I'd like one housing at the front of the aircraft for camera, obstacle radar and satellite antenna. Datum is the aircraft's centre at arm height; "forward" is from there.

The frame's plates end 326 mm forward. The canopy's brim is flat at 63.4 mm height, from 280 mm forward outward, and rises inward to 93.8 mm at 138 mm. It has screw holes 296 mm forward, 52 mm either side, used from below. Notches for the arms narrow its top to 29 mm either side of the middle at 195 mm forward. The leads of radar and antenna pass through it in the middle, 292 and 248 mm forward, in grommets 12 mm across. The camera is sealed and measures 116 × 80 × 19 mm, with a 55 mm lens centred 3 mm up and M3 threads at (50, -29) and (-50, 35), across and up. The radar, 52 × 34 × 10 mm, must stand upright and look level. The antenna, 44 × 44 × 10 mm, faces the sky. Both need separate panes over them. 60 a year, in rain and spray.

The camera belongs in front of the frame and the other two above the canopy, so the housing is a shallow box with a hood growing back from its top. Such a closed shape with undercuts would need a costly mould. At 60 a year I print it in PA12.

The box is 150 mm wide, 125 mm high and 23 mm deep, and its back stops 1 mm ahead of the plates. Its wall is 2.5 mm, with a 55.6 mm hole for the lens and two holes for the camera's screws.

The hood's underside follows the canopy with a 0.3 mm gap, so print error cannot make it rock. It rests on two 10 mm feet at the screw holes, where ribbed bosses take 3.5 mm tapping screws from below. The ribs reach 14 mm from the screw's axis, so that their whole height runs into the wall. At 12 mm they would end up to 1 mm short of it and touch it over some 3 mm² at the top.

A 2.5 mm floor closes the hood's whole underside, 0.3 mm above the canopy. Over the box it is 2.8 mm thick and runs on at the brim's level to the front wall. Without it the hood would let spray in. From 186 to 256 mm forward it overhangs the canopy's notches, which would leave an opening up to 12 mm wide on each side. More would come in through the box, which is open at the back and would run into the hood above the camera. The floor joins the walls all round, with a 16 mm hole over each lead's grommet. The box can stay open, as the camera is sealed.

Inside, an upright 2.5 mm web holds the radar level behind the sloping front. Front and roof each have an opening with a 4 mm ledge, recessed 1.5 mm, on which a pane is bonded.

CAD program (CadQuery, mm):

```python
"""Nose."""

import math
import cadquery as cq

SIDES = (1, -1)
CLEAR = {3: 3.4, 4: 4.5, 5: 5.5, 6: 6.6, 8: 8.4}
DECK_T = 3
CEILING = 30
DECK = CEILING + DECK_T
GASKET_SEATED = 1.8
CANOPY_Z = DECK + GASKET_SEATED
CANOPY_APOTHEM = 321
CANOPY_CORNER = 14
CANOPY_CROWN, CANOPY_SHOULDER, CANOPY_BRIM = (126, 64), (138, 59), (280, 28.6)  # radius, height
CANOPY_SCREW = (296, 52)
NOSE_SCREWS = [(s * CANOPY_SCREW[1], -CANOPY_SCREW[0]) for s in SIDES]
BRIM_Z = CANOPY_Z + CANOPY_BRIM[1]
NOSE_W, NOSE_Z, NOSE_FRONT, NOSE_BACK, NOSE_CORNER, NOSE_WALL, NOSE_EDGE = 150, (-55, 70), -350, -327, 18, 2.5, 5
HOOD_FOOT = [(69, -343), (69, -318), (30, -160)]
HOOD_TOP = [(36, -285), (50, -250), (30, -205)]
HOOD_Z = (50, 64, 119)  # foot, sill, top
PANE_T, PANE_LEDGE = 2, 4
LENS_D, LENS_Z = 55, 3
RADAR_WEB_Y = -287
RADAR_WEB_Z = (73, 112)
CAMERA_SCREWS = [(s * 50, LENS_Z - s * 32) for s in SIDES]
LEAD_WAYS, LEAD_WAY_D = [(0, -292), (0, -248)], 16  # the canopy's grommets stand in these holes of the hood's floor


def outline(points, corner):
    """A polygon as a sketch, with rounded corners."""
    return cq.Sketch().polygon([*points, points[0]]).vertices().fillet(corner)


def mirrored(points):
    return [(-x, y, z) for x, y, z in points]


def convex_body(polygons):
    """A solid from the corners of its flat faces."""
    faces = [cq.Face.makeFromWires(cq.Wire.makePolygon([cq.Vector(*p) for p in points], close=True)) for points in polygons]
    return cq.Solid.makeSolid(cq.Shell.makeShell(faces))


def rounded_hull(body, radius):
    """The convex body, grown by a radius."""
    shells = body.shell([], radius, kind="arc").Shells()
    return cq.Workplane(obj=cq.Solid.makeSolid(max(shells, key=lambda shell: shell.Area())))


def dome(inset, depth=10):
    """The canopy's top as a body of revolution: flat crown, shoulder, slope and flat brim."""
    reach = CANOPY_APOTHEM + NOSE_W / 2
    line = [(0, CANOPY_CROWN[1]), CANOPY_CROWN, CANOPY_SHOULDER, CANOPY_BRIM, (reach, CANOPY_BRIM[1])]
    points = [(0, -depth), (reach, -depth), *((r, z - inset) for r, z in reversed(line)), (0, -depth)]
    section = cq.Sketch().polygon(points).vertices("not(<X or >X)").fillet(CANOPY_CORNER)
    return cq.Workplane("XZ").placeSketch(section).revolve(360, (0, 0, 0), (0, 1, 0))


SCREEN_RUN = cq.Vector(0, HOOD_TOP[0][1] - HOOD_FOOT[0][1], HOOD_Z[2] - HOOD_Z[1])
SCREEN_NORMAL = cq.Vector(1, 0, 0).cross(SCREEN_RUN).normalized()
SCREEN = cq.Plane(cq.Vector(0, HOOD_FOOT[0][1], HOOD_Z[1]) + SCREEN_NORMAL * NOSE_EDGE, cq.Vector(1, 0, 0), SCREEN_NORMAL)
ROOF = cq.Plane.XY(origin=(0, 0, HOOD_Z[2] + NOSE_EDGE))


def screen_outline(inset):
    low, high = HOOD_FOOT[0][0] - 12 - inset, HOOD_TOP[0][0] - inset
    return [(-low, 6 + inset), (low, 6 + inset), (high, SCREEN_RUN.Length - 3 - inset), (-high, SCREEN_RUN.Length - 3 - inset)]


def roof_outline(inset):
    half = [(x - 1 - inset, y + way * (1 + inset)) for (x, y), way in zip(HOOD_TOP, (1, 0, -1))]
    return [*half, *((-x, y) for x, y in reversed(half))]


# corners of the hood's right half, front to back
foot, sill, top = HOOD_Z
foot_1, foot_2, foot_3 = [(x, y, foot) for x, y in HOOD_FOOT]
top_1, top_2, top_3 = [(x, y, top) for x, y in HOOD_TOP]
brow = (*HOOD_FOOT[0], sill)
tail = (*HOOD_FOOT[-1], CANOPY_Z + CANOPY_SHOULDER[1] - NOSE_EDGE)
flank = [
    (foot_1, foot_2, brow),
    (foot_2, top_2, brow),
    (brow, top_2, top_1),
    (foot_2, tail, top_2),
    (foot_2, foot_3, tail),
    (top_2, tail, top_3),
]
across = [
    (foot_1, foot_2, foot_3),
    (top_1, top_2, top_3),
    (foot_1, brow),
    (brow, top_1),
    (top_3, tail),
    (tail, foot_3),
]
core = convex_body(
    flank
    + [mirrored(points) for points in flank]
    + [[*points, *reversed(mirrored(points))] for points in across]
)

face = [(-NOSE_W / 2, NOSE_Z[0]), (NOSE_W / 2, NOSE_Z[0]), (NOSE_W / 2, NOSE_Z[1]), (-NOSE_W / 2, NOSE_Z[1])]
room = [(x - math.copysign(NOSE_WALL, x), min(z - math.copysign(NOSE_WALL, z), BRIM_Z)) for x, z in face]  # it ends under the hood's floor
hood = rounded_hull(core, NOSE_EDGE)

nose = (
    cq.Workplane("XZ", origin=(0, NOSE_FRONT, 0))
    .placeSketch(outline(face, NOSE_CORNER))
    .extrude(NOSE_FRONT - NOSE_BACK)
    .faces("<Y")
    .edges()
    .fillet(NOSE_EDGE - 1)
    .union(hood)
)
hollow = rounded_hull(core, NOSE_EDGE - NOSE_WALL - 1).cut(dome(-0.3 - NOSE_WALL).translate((0, 0, CANOPY_Z)))
nose = nose.cut(hollow)  # leaves a floor over the canopy
nose = nose.cut(
    cq.Workplane("XZ", origin=(0, NOSE_FRONT + NOSE_WALL, 0))
    .placeSketch(outline(room, NOSE_CORNER - NOSE_WALL))
    .extrude(NOSE_FRONT - NOSE_BACK)
)

for x, y in NOSE_SCREWS:
    post = cq.Workplane(origin=(x, y, BRIM_Z - 1)).rect(12, 12).extrude(17).edges("|Z").fillet(3)
    rib = cq.Workplane(origin=(x + math.copysign(7, x), y, BRIM_Z - 1)).rect(14, 3).extrude(13)  # the rib ends inside the wall
    nose = nose.union(post).union(rib)

canopy = (
    dome(-0.3, 2 * CANOPY_CROWN[1])
    .translate((0, 0, CANOPY_Z))
    .intersect(cq.Workplane(origin=(0, NOSE_BACK / 2, 0)).box(2 * NOSE_W, -NOSE_BACK, 2 * NOSE_W))
)
nose = nose.cut(canopy)

for x, y in NOSE_SCREWS:
    nose = nose.union(cq.Workplane(origin=(x, y, BRIM_Z)).circle(10 / 2).extrude(2))
nose = nose.cut(cq.Workplane(origin=(0, 0, BRIM_Z)).pushPoints(LEAD_WAYS).circle(LEAD_WAY_D / 2).extrude(14))

for plane, shape in ((SCREEN, screen_outline), (ROOF, roof_outline)):
    nose = nose.cut(cq.Workplane(plane).placeSketch(outline(shape(0), 3)).extrude(-(PANE_T - 0.5)))
    nose = nose.cut(cq.Workplane(plane).placeSketch(outline(shape(PANE_LEDGE), 3)).extrude(-NOSE_EDGE))

radar_web = (
    cq.Workplane(origin=(0, RADAR_WEB_Y + NOSE_WALL / 2, RADAR_WEB_Z[0]))
    .rect(NOSE_W, NOSE_WALL)
    .extrude(RADAR_WEB_Z[1] - RADAR_WEB_Z[0])
    .intersect(rounded_hull(core, NOSE_EDGE - 1))
)
nose = nose.union(radar_web)

front = cq.Workplane("XZ", origin=(0, NOSE_FRONT, 0))
nose = (
    nose.cut(front.center(0, LENS_Z).circle((LENS_D + 0.6) / 2).extrude(-NOSE_EDGE))
    .cut(front.pushPoints(CAMERA_SCREWS).circle(CLEAR[3] / 2).extrude(-NOSE_EDGE))
    .cut(cq.Workplane(origin=(0, 0, BRIM_Z)).pushPoints(NOSE_SCREWS).circle(2.8 / 2).extrude(13))
)

result = nose
```
